- Joins a robot's bending axis (5) to its tool head, and houses the right-angle drive between them.
- Datum: wrist centre; y along axis 5, x along the tool axis, tool at -x.
- Axis 5: reducer ring 90 across, face at y = 83, twelve M3 on 82.
- Forearm: inner face at y = 78, with a recess of radius 73 to y = 87.
- Head: bore 108, back at x = -53 behind a 0.5 gasket; outline radius 61 with a flat at y = 76; nine M3 screws, seven on radius 57.4, two at y 59.5, z ±24.
- Hose gear: neck 55 across, seal 55 x 63 x 5.
- Cross shaft on axis 5: bearing 22 x 6 with a 0.5 shim each side, under the reducer.
- Side shaft along x at y = 59.5, in a sleeve 28 across, 28 long, centred at z = 0.5 and turned by two M4 set screws.
- Zero mark of axis 5: a plate 14 (along x) x 12, glued to a pad that faces +z at z = 52.5, centred at x = 0, y = 79.
- 56 N m peak about axis 5. Grease inside. 400 a year.

Two shafts meet here at a right angle, so their seats belong in one piece. The shape is a disc for the reducer, a plate for the head and a ridge over the side shaft between them. Sand-cast A356 gives this at low weight, which matters at the end of an arm. The pattern parts across the middle of disc and ridge, and a core forms the hose's bore.

The disc is 101 mm across, which leaves 5.5 mm of wall round the reducer's pilot. Its face at y = 86.5 runs 0.5 mm from the forearm. At 56 N m each of the twelve M3 screws carries 56 / (12 x 0.041) = 114 N.

A spigot 2.5 mm high centres the head. The plate behind it is 6.5 mm thick under the screw heads. Two of the head's screws lie under the ridge, so 7 mm holes through it let the driver in.

An O-ring groove round the cross shaft's bearing closes the grease room toward the reducer. A tapped vent in the ridge lets air out during filling.

The part in CadQuery (millimetres):

```python
"""Wrist body."""

import math
import cadquery as cq

LINK_DRAFT = 1  # degrees, on the walls that the links' patterns and core boxes are drawn along
PLAY = 0.03
LEAD_IN = 0.5  # chamfer at the mouth of a fitted seat
PAPER = 0.5
SHIM = 0.5
TIP_R = 51
SWING_Y = 87
HEAD_X, HEAD_DRUM_R, HEAD_FLAT_Y, HEAD_BORE = (-94, -53), 61, 76, 108
BACK_PLATE_X, DISC_R, RIDGE_Y, RIDGE_END = -46, 50.5, 42, 46
GEAR_MODULE = 1
GEAR_TEETH = 104
PINION_TEETH = 15
ECCENTRICITY = 0.5
SIDE_SHAFT_Y = GEAR_MODULE * (GEAR_TEETH + PINION_TEETH) / 2
WAVE_20_RING, WAVE_20_RING_PCD, WAVE_20_RING_SCREWS = 90, 82, 12  # axis 5
WAVE_20_Y = 83
BEARING_OUTSIDE, BEARING_WIDTH = 22, 6  # 6900
TAP_DRILL = {3: 2.5, 5: 4.2}
CLEARANCE = {3: 3.4, 4: 4.5}
MARK_PAD = (14, 16)


def polar(r, angle):
    return (r * math.cos(math.radians(angle)), r * math.sin(math.radians(angle)))


def outline(work, *corners):
    """A closed wire on a workplane from its corners (u, v, radius)."""
    spots = [cq.Vector(u, v) for u, v, r in corners]
    for k, (u, v, r) in enumerate(corners):
        here = spots[k]
        back, ahead = (spots[k - 1] - here).normalized(), (spots[(k + 1) % len(spots)] - here).normalized()
        half = back.getAngle(ahead) / 2
        reach = r / math.tan(half)
        start, end = here + back * reach, here + ahead * reach
        work = work.lineTo(start.x, start.y) if k else work.moveTo(start.x, start.y)
        if r:
            middle = here + (back + ahead).normalized() * (r / math.sin(half) - r)
            work = work.threePointArc((middle.x, middle.y), (end.x, end.y))
    return work.close()


def narrowing(x, y, height):
    """A block on the parting, drafted away from there."""
    return (
        cq.Workplane("XY")
        .moveTo(sum(x) / 2, sum(y) / 2)
        .rect(x[1] - x[0], y[1] - y[0])
        .extrude(height, taper=LINK_DRAFT)
    )


def turned(work, *profile):
    """A profile of (radius, height) corners revolved about the normal at each point of a workplane."""
    tool = cq.Workplane("XZ").polyline(profile).close().revolve(360, (0, 0, 0), (0, 1, 0)).val()
    return work.eachpoint(lambda loc: tool.moved(loc), True)


def seat(work, d, depth):
    """A fitted seat, with a lead-in."""
    r = d / 2
    return turned(work, (0, -depth), (r, -depth), (r, -LEAD_IN), (r + LEAD_IN, 0), (0, 0))


def drilled(work, d, depth):
    """Holes that end in a drill's point of 140 degrees."""
    r = d / 2
    return turned(work, (0, -depth - r / math.tan(math.radians(70))), (r, -depth), (r, 0), (0, 0))


MARK_5_WRIST = (TIP_R + 1.5, (0, 79))
SLEEVE_D = 28
RIDGE_SCREWS = [(SIDE_SHAFT_Y, z) for z in (-24, 24)]
DRUM_SCREWS = [polar(HEAD_DRUM_R - 3.6, angle) for angle in (50, 93, 136, 180, 224, 267, 310)]
HEAD_SCREWS = DRUM_SCREWS + RIDGE_SCREWS
GEAR_SEAL = (55, 63, 5)
SPIGOT_X = HEAD_X[1] - 2
BODY_FACE_X = HEAD_X[1] + PAPER
SLEEVE_X, CROSS_BEARING_Y = (BODY_FACE_X + SHIM, -24), WAVE_20_Y - SHIM - BEARING_WIDTH
SLEEVE_SCREWS = [(sum(SLEEVE_X) / 2, SIDE_SHAFT_Y + side) for side in (-7.5, 7.5)]  # one is slackened and the other tightened to turn the sleeve
WRIST_VENT, WRIST_RING = (-8, SIDE_SHAFT_Y - 9), (30, 2)  # vent of the grease room; O-ring under reducer 5
BACK_PLATE_STOCK = 1.5  # at the parting; the seats of its screws are sunk
SLEEVE_SCREW_TOP = 23


def ridge_plan(y, inset=0):
    """The ridge over the side shaft."""
    half = [
        (BACK_PLATE_X - 3, 35 - inset, 3),
        (2, 33 - inset, 20),
        (22, 21 - inset, 14),
        (RIDGE_END + 0.5 - inset, 19 - inset, 6),
    ]
    return outline(cq.Workplane("XZ", origin=(0, y, 0)), *half, *[(x, -z, r) for x, z, r in half[::-1]])


# The casting, parted across the middle of ridge and disc
disc = outline(
    cq.Workplane("XY"),
    (0, 69, 0),
    (38, 70, 10),
    (DISC_R, 78, 3),
    (DISC_R, SWING_Y - 0.5, 0),
    (0, SWING_Y - 0.5, 0),
).revolve(360, (0, 0, 0), (0, 1, 0))

ridge = (
    ridge_plan(RIDGE_Y - 2)
    .extrude(-(HEAD_FLAT_Y + 5 - (RIDGE_Y - 2)))
    .intersect(narrowing((BACK_PLATE_X - 2, RIDGE_END), (RIDGE_Y, HEAD_FLAT_Y + 3), 70))
    .edges()
    .filter(lambda e: e.Center().y < RIDGE_Y + 1 and e.Center().x > BACK_PLATE_X and e.Center().z > 1)
    .fillet(2.5)
    .mirror("XY", union=True)
)

foot_cone = (
    cq.Workplane("XY")
    .polyline([(0, 60), (36, 60), (44, 75), (0, 75)])
    .close()
    .revolve(360, (0, 0, 0), (0, 1, 0))
)
foot = cq.Workplane(
    obj=cq.Solid.makeLoft([ridge_plan(64, 0.2).val(), ridge_plan(75, -8).val()], True)
).intersect(foot_cone)

# The drum of the wrist, drawn out to a flat over the side shaft
corner = (HEAD_FLAT_Y, 26)
angle = math.degrees(math.atan2(corner[1], corner[0]) + math.acos(HEAD_DRUM_R / math.hypot(*corner)))
back_plate = (
    cq.Workplane("YZ", origin=(BODY_FACE_X, 0, 0))
    .moveTo(*polar(HEAD_DRUM_R, angle))
    .threePointArc((-HEAD_DRUM_R, 0), polar(HEAD_DRUM_R, -angle))
    .lineTo(corner[0], -corner[1])
    .lineTo(*corner)
    .close()
    .extrude(BACK_PLATE_X + 3 - BODY_FACE_X)
    .edges("|X")
    .edges(">Y")
    .fillet(7)
    .intersect(
        narrowing((HEAD_X[1] - 5.5, BACK_PLATE_X + BACK_PLATE_STOCK), (-90, HEAD_FLAT_Y - 0.1), 70)
        .mirror("XY", union=True)
    )
)
spigot = (
    cq.Workplane("YZ", origin=(SPIGOT_X, 0, 0))
    .circle((HEAD_BORE - PLAY) / 2)
    .extrude(BODY_FACE_X - SPIGOT_X)
)

mark_pad = (
    cq.Workplane("XY", origin=(*MARK_5_WRIST[1], 38))
    .placeSketch(cq.Sketch().rect(MARK_PAD[1], MARK_PAD[0]).vertices().fillet(2))
    .extrude(MARK_5_WRIST[0] - 38, taper=LINK_DRAFT)
)

body = (
    disc.union(ridge)
    .union(foot)
    .union(back_plate.union(spigot))
    .union(mark_pad)
    .cut(cq.Workplane("YZ", origin=(-65, 0, 0)).circle((GEAR_SEAL[0] + 3) / 2).extrude(25))
)

# Seal, sleeve and bevel room, from the head's side
body = (
    body.cut(seat(cq.Workplane("ZY", origin=(SPIGOT_X, 0, 0)), GEAR_SEAL[1], HEAD_X[1] + GEAR_SEAL[2] - SPIGOT_X))
    .cut(
        seat(
            cq.Workplane("ZY", origin=(SPIGOT_X, SIDE_SHAFT_Y, ECCENTRICITY)),
            SLEEVE_D,
            SLEEVE_X[1] + 0.5 - SPIGOT_X,
        )
    )
    .cut(
        cq.Workplane("YZ", origin=(SLEEVE_X[1] + 0.5, SIDE_SHAFT_Y, 0))
        .circle(13)
        .extrude(-(SLEEVE_X[1] + 0.5))
    )
)

# Head screws, holes for the driver and seats of the other screws
body = (
    body.cut(
        cq.Workplane("YZ", origin=(BODY_FACE_X, 0, 0))
        .pushPoints(HEAD_SCREWS)
        .circle(CLEARANCE[3] / 2)
        .extrude(8.5)
    )
    .cut(
        cq.Workplane("YZ", origin=(BACK_PLATE_X, 0, 0))
        .pushPoints(RIDGE_SCREWS)
        .circle(3.5)
        .extrude(34 - BACK_PLATE_X)
    )
    .cut(
        cq.Workplane("YZ", origin=(BACK_PLATE_X, 0, 0))
        .pushPoints(DRUM_SCREWS)
        .circle(3)
        .extrude(2)
    )
)

# Pilot of reducer 5, groove of the O-ring, cross shaft bearing and pinion room
bearing_floor = CROSS_BEARING_Y - SHIM
body = (
    body.cut(seat(cq.Workplane("ZX", origin=(0, SWING_Y - 0.5, 0)), WAVE_20_RING, SWING_Y - 0.5 - WAVE_20_Y))
    .cut(
        cq.Workplane("ZX", origin=(0, WAVE_20_Y, 0))
        .circle(WRIST_RING[0] / 2 + 1.5 * WRIST_RING[1])
        .circle(WRIST_RING[0] / 2)
        .extrude(-0.75 * WRIST_RING[1])
    )
    .cut(seat(cq.Workplane("ZX", origin=(0, WAVE_20_Y, 0)), BEARING_OUTSIDE, WAVE_20_Y - bearing_floor))
    .cut(cq.Workplane("ZX", origin=(0, 64, 0)).circle(9.5).extrude(bearing_floor - 64))
)

# Reducer screws
reducer_screws = cq.Workplane("ZX", origin=(0, WAVE_20_Y, 0)).polarArray(
    WAVE_20_RING_PCD / 2, 180 / WAVE_20_RING_SCREWS, 360, WAVE_20_RING_SCREWS
)
body = body.cut(drilled(reducer_screws, TAP_DRILL[3], 7)).cut(
    turned(reducer_screws, (0, -6), (1.5, -6), (1.5, 0), (0, 0))
)

# Sleeve's screws and the way to them
body = body.cut(
    drilled(cq.Workplane("XY", origin=(0, 0, 36)).pushPoints(SLEEVE_SCREWS), CLEARANCE[4], 36 - SLEEVE_SCREW_TOP)
).cut(
    cq.Workplane("XY", origin=(0, 0, SLEEVE_SCREW_TOP))
    .pushPoints(SLEEVE_SCREWS)
    .circle(2)
    .extrude(-14)
)

# Vent and its thread
body = body.cut(
    cq.Workplane("XY", origin=(*WRIST_VENT, 36)).circle(TAP_DRILL[5] / 2).extrude(-30)
).cut(
    cq.Workplane("XY", origin=(*WRIST_VENT, 36)).circle(2.5).extrude(-12)
)

result = body
```
